A hood round a router's cutter gathers chips for the extractor and rises for tool changes. 40 are needed a year.

Datum: the spindle's axis and the hood's top face; x to the rear, y to the far side.

- The spindle's 120 mm nose passes through, and the hood slides 125 mm along it.
- Two PVC tubes join it airtight: 101.6 mm at x 8, y -136, and 76.2 mm at x -227, y -136.
- It hangs from an arm against its rear face at x 88, by two M8 screws at y -149.5, z -23 and -43. The lift pulls with up to 270 N.
- A strip brush, 80 high and 8 thick, goes under the rim. Lowered, it must reach the tool's tip at z -125. Hood and brush together may be 140 high, to clear the tool rack when raised.
- The machine's end frame limits it to y -205.

PVC lets both tubes be cemented in, and at 40 a year milling from plate needs no mould. The cavity and the three round openings are cut from one side.

An 80 mm brush allows a hood 45 to 60 mm high, but the lower M8 hole reaches down to z -47 and needs wall below it. At 55 it has 8 mm, and the brush ends 10 mm below the tool's tip and stays 5 mm inside the limit when raised. The roof is 15 mm thick, which gives the tubes their depth of cemented joint. The side walls are 8 mm, as wide as the brush they carry.

The rear wall is 19 mm, for the M8 threads of the hanging arm. Four of the five corners have large 60 mm radii. The one beside the arm has only 15, as 60 would curve away the flat that the arm sits on; anything over 37 would reach the arm's edge.

The nose has a 124 mm opening, 2 mm clear all round, so the hood slides without touching. The near side ends at y -196, inside the frame's limit.

CAD program (CadQuery, mm):

```python
"""Dust hood."""

import math
import cadquery as cq

CEMENT = 0.2
RAIL_20 = (20, 17.5, 5, 8.5, 30, 4.6)  # HGR20 with HGH20CA blocks
PLATE_T = 25.4
CARRIAGE_BACK = -RAIL_20[4]
CARRIAGE_FRONT = CARRIAGE_BACK - PLATE_T
RISER_T = 31.75
SLIDE_W = 220
SLIDE_BACK = CARRIAGE_FRONT - RISER_T - RAIL_20[4]
SLIDE_FRONT = SLIDE_BACK - PLATE_T
SPINDLE_W = 150
NOSE_D = 120
SPINDLE_X = SLIDE_FRONT - PLATE_T - SPINDLE_W / 2
HOOD_TOP = -65
HOOD_H = 55
HOOD_ROOF = 15
HOOD_WALL = 8
HOOD_BACK_WALL = 19
HOOD_BACK, HOOD_FRONT, HOOD_NEAR, HOOD_FAR, HOOD_NOSE, HOOD_R = 88, -292, -196, 105, (-60, -190), (15, 60)  # from the spindle's axis
HANGER_W = 19.05
HANGER_BOLT_H = (-88, -108)
HANGER_Y = -SLIDE_W / 2 - RAIL_20[4]
DUCT_X = -235
DUCT_Y = -136
DUCT_D = 101.6
INLET_X = -470
INLET_D = 76.2


def stretched(circles, z=0):
    """A sketch stretched round (x, y, radius) circles, which are listed anticlockwise."""
    normals = [math.atan2(q[1] - p[1], q[0] - p[0]) - math.acos((p[2] - q[2]) / math.dist(p[:2], q[:2])) for p, q in zip(circles, circles[1:] + circles[:1])]
    rim = lambda c, a: (c[0] + c[2] * math.cos(a), c[1] + c[2] * math.sin(a))
    sketch = cq.Workplane("XY", origin=(0, 0, z)).moveTo(*rim(circles[0], normals[-1]))
    for k, circle in enumerate(circles):
        arrive, leave = normals[k - 1], normals[k]
        if k > 0:
            sketch = sketch.lineTo(*rim(circle, arrive))
        sketch = sketch.threePointArc(rim(circle, arrive + (leave - arrive) % (2 * math.pi) / 2), rim(circle, leave))
    return sketch.close()


def hood_plan(wall, back_wall, z):
    """Round the spindle's axis, less the walls."""
    small, large = HOOD_R
    rear, corner = HOOD_BACK - back_wall, max(small - wall, 10)
    return stretched([(rear - corner, HOOD_NEAR + wall + corner, corner), (rear + wall - large, HOOD_FAR - large, large - wall), (HOOD_NOSE[1] + large, HOOD_FAR - large, large - wall),
                      (HOOD_FRONT + large, HOOD_NOSE[0], large - wall), (HOOD_FRONT + large, HOOD_NEAR + large, large - wall)], z)


result = (
    hood_plan(0, 0, 0)
    .extrude(-HOOD_H)
    .cut(hood_plan(HOOD_WALL, HOOD_BACK_WALL, -HOOD_H).extrude(HOOD_H - HOOD_ROOF))
    # spindle nose, duct and inlet through the roof
    .copyWorkplane(cq.Workplane("XY"))
    .circle((NOSE_D + 4) / 2)
    .moveTo(DUCT_X - SPINDLE_X, DUCT_Y)
    .circle((DUCT_D + CEMENT) / 2)
    .moveTo(INLET_X - SPINDLE_X, DUCT_Y)
    .circle((INLET_D + CEMENT) / 2)
    .cutBlind(-HOOD_ROOF)
    # hanger bolts through the back wall
    .copyWorkplane(cq.Workplane("YZ", origin=(HOOD_BACK, 0, 0)))
    .pushPoints([(HANGER_Y - HANGER_W / 2, h - HOOD_TOP) for h in HANGER_BOLT_H])
    .circle(8 / 2)
    .cutBlind(-HOOD_BACK_WALL)
)
```
